Cover for the battery and boards on the back of a prosthetic forearm. Datum: forearm axis; y toward the back, z from the elbow end.

- Shell below: oval, half sizes 50 × 47 mm at z = 2, 43 × 40 at z = 172, where the wrist cone takes over and narrows to 42.3 × 39 at z = 174; hoops 1.6 high at z = 56 and 116; middle rib 4 × 1.
- Six bosses, 1.4 mm pilots, tops at (±34.5, 40, 20), (±34.5, 35.5, 77), (±32.5, 31, 158).
- Contents reach x = ±30.8, y = 63.5 up to z = 105, then x = ±27, y = 55, falling to 54 at z = 160 and ending at z = 168. Near z = 50 a 2 mm foam pad on the pack, top y = 63.3, wants 0.5 mm of squeeze.
- Panels stay on the shell: switch, face x = −35, 23.6 long about z = 95, top y = 54.2; charger, x = 34, 13.6 about z = 96, top y = 53.
- Exhaust at the elbow end: 350 mm².
- Stay within y = 75. It lifts off without leads. 20 yearly.

The contents are tall at the elbow and low toward the wrist, so the cover is a hood in two steps, 66.5 and 56.5 mm from the axis at their elbow ends. One height throughout would add 10 mm toward the wrist for nothing.

Walls are 1 mm, with outer edges rounded to 4 mm. Over the pack the roof leaves 1.5 mm, which squeezes the 2 mm foam by a quarter.

The lower edge follows the shell with a 0.25 mm gap and is relieved over hoops and rib. Under the wrist end's wall, which stands over the narrowing cone, the gap is about 1 mm. Both sides are notched round the panels with 0.2 mm of play, so switch and charging socket stay behind when the cover lifts. Six lugs, 1.5 mm thick with 2 mm holes, sit on the bosses outside the walls, where a driver reaches them.

Thirteen slots of 2.4 × 13 mm in the end give 406 mm² of exhaust. It is printed in resin, with the supports inside, where their marks don't show.

CAD program (FreeCAD, mm):

```python
"""Battery cover."""

import math
import FreeCAD as App
import Part
from FreeCAD import Vector

SMALL_SCREW = (1.7, 1.4, 2.0)
SHELL = ((2, 50, 47), (172, 43, 40))  # z, half width, half depth
HOOPS = (56, 116)
RIB_WIDTH, RIB_HEIGHT = 4, 1
SWITCH_AT = (-35, 45.7, 95)
SWITCH_PANEL = (1.5, 23.6, 54.2)
JACK_AT = (34, 46, 96)
JACK_PANEL = (3, 13.6, 53)
PANEL_WEB, PANEL_PLAY = (1, 47, 20), 0.2  # a web at each end braces a panel: thickness, top, and x of its toe
COVER_WALL = 1
EXHAUST, EXHAUST_Y, EXHAUST_PITCH, EXHAUSTS = (2.4, 13), 56, 4, 13  # slots in the cover's end
COVER_STEPS = ((2, 107, 32, 66.5, 65), (100, 174, 30, 56.5, 55))
COVER_SCREWS = ((34.5, 40, 20), (34.5, 35.5, 77), (32.5, 31, 158))  # x, y of the boss's top, z


def both(half):
    return -half, half


def about(middle, size):
    return middle - size / 2, middle + size / 2


def block(x, y, z):
    """A box between two values on each axis."""
    sizes = [abs(b - a) for a, b in (x, y, z)]
    return Part.makeBox(*sizes, Vector(min(x), min(y), min(z)))


def rounded(x, y, z, radius):
    """A box with its edges along y rounded."""
    solid = block(x, y, z)
    edges = [e for e in solid.Edges if e.BoundBox.YLength > abs(y[1] - y[0]) / 2]
    return solid.makeFillet(radius, edges)


def shell_size(z, out=0):
    """Half width and half depth of the shell's outside, or of a face that far out from it."""
    low, high = SHELL
    t = (z - low[0]) / (high[0] - low[0])
    return tuple(a + (b - a) * t + out for a, b in zip(low[1:], high[1:]))


def shell_cone(stations):
    """A body of elliptical sections: z, and how far out from the shell's face."""
    sections = []
    for z, out in stations:
        ellipse = Part.Ellipse(Vector(0, 0, z), *shell_size(z, out))
        sections.append(Part.Wire([ellipse.toShape()]))
    return Part.makeLoft(sections, True, True)


COVER_SPOTS = [(side * x, y, z) for x, y, z in COVER_SCREWS for side in (1, -1)]


def hood(step, wall):
    low, high, half, first, last = step
    corners = [(5, low + wall), (first - wall, low + wall), (last - wall, high - wall), (5, high - wall)]
    points = [Vector(wall - half, y, z) for y, z in corners]
    outline = Part.Face(Part.makePolygon(points + points[:1]))
    solid = outline.extrude(Vector(2 * (half - wall), 0, 0))
    return solid.makeFillet(4 - wall, [e for e in solid.Edges if e.CenterOfMass.y > 10])


def make_battery_cover():
    """A stepped hood over battery and control board, fitted to the back of the shell."""
    hoods = [hood(step, 0) for step in COVER_STEPS]
    bosses = [
        rounded((x - math.copysign(5.4, x), x + math.copysign(2.2, x)), (y, y + 1.5), about(z, 4.6), 2)
        for x, y, z in COVER_SPOTS
    ]
    part = hoods[0].fuse(hoods[1:] + bosses).removeSplitter()
    for x, y, z in COVER_SPOTS:
        part = part.cut(Part.makeCylinder(SMALL_SCREW[2] / 2, 2, Vector(x, y, z), Vector(0, 1, 0)))
    for step in COVER_STEPS:
        part = part.cut(hood(step, COVER_WALL))

    inside = COVER_STEPS[0][2] - COVER_WALL
    for (x, _, z), (_, length, top) in ((SWITCH_AT, SWITCH_PANEL), (JACK_AT, JACK_PANEL)):
        span = about(z, length + 2 * PANEL_PLAY)
        part = part.cut(block((x, math.copysign(inside - 0.7, x)), (0, top + PANEL_PLAY), span))
        part = part.cut(block((x, 0), (0, PANEL_WEB[1] + PANEL_PLAY), span))
    part = part.removeSplitter()

    part = part.cut(shell_cone([(0, 0.25), (SHELL[1][0] + 5, 0.25)]))
    for z in HOOPS:
        part = part.cut(shell_cone([(z - 2.1, 1.9), (z + 2.1, 1.9)]))
    part = part.cut(block(both(RIB_WIDTH / 2 + 0.3), (0, SHELL[1][2] + RIB_HEIGHT + 0.5), (170, 180)))
    for i in range(EXHAUSTS):
        x = (i - (EXHAUSTS - 1) / 2) * EXHAUST_PITCH
        part = part.cut(block(about(x, EXHAUST[0]), about(EXHAUST_Y, EXHAUST[1]), about(COVER_STEPS[0][0], 4)))
    return part


result = make_battery_cover()
Part.show(result)
```
